This part closes a service opening in the side of a robot's cast base and carries a small battery board on its inner side.

Requirements, from the centre of the opening:
- The opening is 126 × 66 mm. Round it lies a foam seal, held to a 2 mm gap by steel spacers 10 mm across.
- Four M5 threads in the casting at (±73, ±41) mm.
- Outline within 170 × 105 mm; the floor plate's underside is 59 mm below the centre.
- The board measures 100 × 54 mm, has M3 fixings at (±45, ±22) mm and must stand 8 mm off the surface.
- IP54 against dust and splashes, in a hall where the base gets knocked.
- 300 a year.

Anything that pierces this plate inside the seal is a possible leak, so the only holes are the four for the M5 screws, 5.5 mm wide and outside the opening. The board's four studs are welded to the inner face instead of being screwed through.

It is 2 mm S235, laser cut to 164 × 100 mm with 6 mm corners, which covers the seal and leaves 6 mm of steel outside each hole. The spacers take the screws' force, so the plate isn't bent down between them.

It is tumbled to take off the sharp edges, and powder coated after the studs are welded on, with their threads masked.

The model, in CadQuery:

```python
"""Side cover."""

import cadquery as cq

CLEAR = {3: 3.4, 4: 4.5, 5: 5.5, 6: 6.6, 8: 9, 10: 11, 12: 13.5, 16: 17.5, 20: 22}  # clearance hole

RELIEF = 8
SIDE_BOX_W, SIDE_BOX_TOP = 168, 110
HATCH_SIZE = (SIDE_BOX_W - 4, SIDE_BOX_TOP - RELIEF - 2)
COVER_T = 2


result = (
    cq.Workplane("XY")
    .box(*HATCH_SIZE, COVER_T, centered=(True, True, False))
    .edges("|Z")
    .fillet(6)
    .faces(">Z")
    .workplane(origin=(0, 0, COVER_T))
    .rarray(146, 82, 2, 2)
    .hole(CLEAR[5])
)
```
